300 a year, for a robot wrist in a dry hall.

- Joins a gripper's carrier disc to a standard tool face, and lets the gripper be removed from the front with the adapter left in place.
- Tool face, ISO 9409-1-31.5-4-M5: boss 40 mm across and 3 mm high on a 60 mm flange; four M5 threads, 7 mm deep, on 31.5 mm; a 5 mm dowel on the same circle, midway between two of them.
- Carrier disc: 60 mm across, with a 45 mm centring recess 2.7 mm deep. Eight M2.5 screws on a 53 mm circle, 17° to either side of four square axes, one of them through the dowel, reach 3.7 mm beyond its rear face.
- Torque 3.3 N m, tilt about 1 N m.
- Added length between flange and disc: 8 mm at most. Diameter: 66 mm at most.

Two centred seats back to back call for a turned disc; 6061-T6 keeps the wrist light.

At the rear a 40 mm recess, 2.8 mm deep, fits over the 3 mm boss. The disc therefore seats on the boss's face and leaves 0.2 mm at the flange, so only one pair of faces touches. At the front a 45 mm boss, 2.5 mm high, enters the carrier's recess.

That leaves 4.5 mm over the tool face. The M5 screws are countersunk, so nothing stands under the carrier, and M5 × 10 reaches 5.5 mm into the threads.

The boss already centres, so the dowel must only set the angle. It enters a radial slot, 0.6 mm longer than wide, and sees 3.3 / 0.01575 = 210 N.

The M2.5 threads go through the rim, outside the 45 mm boss. A 12 mm bore passes through the middle.

The model, in CadQuery:

```python
"""Gripper adapter. It seats on the tool face and centres on its boss. The dowel in the face's H7 hole only clocks it, in a radial slot, and is shut in by the carrier disc.
z counts forward: the flange's face lies at 22, its boss's face at 25 and the carrier disc's rear face at 27."""

import math
import cadquery as cq

LEAD = 0.3  # lead-in chamfer of seats and spigots
CLEAR = {2: 2.4, 2.5: 2.9, 3: 3.4, 4: 4.5, 5: 5.5, 6: 6.6, 8: 9}
CONE = 2.24  # countersunk head, in thread diameters
PIN_SLIP, PIN_SLOT = 0.02, 0.6  # the hole that goes over a dowel is so much over size; a slot is so much longer than wide
PLAY = 0.04


class ROLL:
    """Roll drive, which turns the tool face; z counts forward from the front of the plate that holds the drive."""
    table_d, neck, bearing_h = 60, 4, 12
    flange_t, adapter_t = 6, 5
    rim_r, rim_angle, rim_screw = 26.5, 17, 2.5
    centre_d, centre_h, adapter_bore, seam = 45, 2.5, 12, 0.2


ROLL.flange_at = ROLL.neck + ROLL.bearing_h
ROLL.adapter_at = ROLL.flange_at + ROLL.flange_t
ROLL.plate_at = ROLL.adapter_at + ROLL.adapter_t
ISO_BOSS = 40
ISO_BOSS_H = 3
ISO_PCD = 31.5
ISO_SCREW = 5
ISO_PIN = 5
ROLL.tool_at = ROLL.adapter_at + ISO_BOSS_H
ROLL.centre_at = ROLL.plate_at + ROLL.centre_h


def ring_of(pcd, count, start=0):
    return [(pcd / 2 * math.cos(math.radians(start + k * 360 / count)), pcd / 2 * math.sin(math.radians(start + k * 360 / count))) for k in range(count)]


RIM_SCREWS = [p for s in (1, -1) for p in ring_of(2 * ROLL.rim_r, 4, s * ROLL.rim_angle)]
ISO_SCREWS, ISO_PINS = ring_of(ISO_PCD, 4, 45), [(0, ISO_PCD / 2)]


def disc_rim(low, high):
    r = ROLL.table_d / 2
    return [(r - LEAD, low), (r, low + LEAD), (r, high - LEAD), (r - LEAD, high)]


def spigot(d, face, height, play=PLAY):
    """A spigot behind a face, from its end to its root; with a negative height it stands in front of it."""
    r = (d - play) / 2
    return [(r - LEAD, face - height), (r, face - height + math.copysign(LEAD, height)), (r, face)]


def recess(d, face, depth):
    """A centring bore in a front face, from its mouth to its floor; with a negative depth it lies in a rear face."""
    return [(d / 2 + LEAD, face), (d / 2, face - math.copysign(LEAD, depth)), (d / 2, face - depth)]


ADAPTER_REAR = ROLL.adapter_at + ROLL.seam


def adapter_seat():
    return recess(ISO_BOSS, ADAPTER_REAR, ADAPTER_REAR - ROLL.tool_at)


def adapter_boss():
    return spigot(ROLL.centre_d, ROLL.plate_at, -ROLL.centre_h)


bore = ROLL.adapter_bore / 2
slot_w = ISO_PIN + PIN_SLIP
slot_mouth = cq.selectors.BoxSelector(
    (-ISO_PIN, ISO_PCD / 2 - ISO_PIN, ROLL.tool_at - LEAD),
    (ISO_PIN, ISO_PCD / 2 + ISO_PIN, ROLL.tool_at + LEAD),
    boundingbox=True,
)

adapter = (
    cq.Workplane("XZ")
    .polyline([(bore, ROLL.tool_at), *adapter_seat()[::-1], *disc_rim(ADAPTER_REAR, ROLL.plate_at), *adapter_boss()[::-1], (bore, ROLL.centre_at)])
    .close()
    .revolve(360, (0, 0, 0), (0, 1, 0))
)
adapter = (
    adapter.faces(">Z").workplane(origin=(0, 0, 0))
    .pushPoints(ISO_SCREWS)
    .cskHole(CLEAR[ISO_SCREW], CONE * ISO_SCREW, 90)
    .pushPoints(ISO_PINS)
    .slot2D(slot_w + PIN_SLOT, slot_w, 90)
    .cutThruAll()
)
adapter = adapter.edges(slot_mouth).chamfer(LEAD)
adapter = (
    adapter.faces(">Z").workplane(origin=(0, 0, 0))
    .pushPoints(RIM_SCREWS)
    .hole(ROLL.rim_screw)
)

result = adapter
```
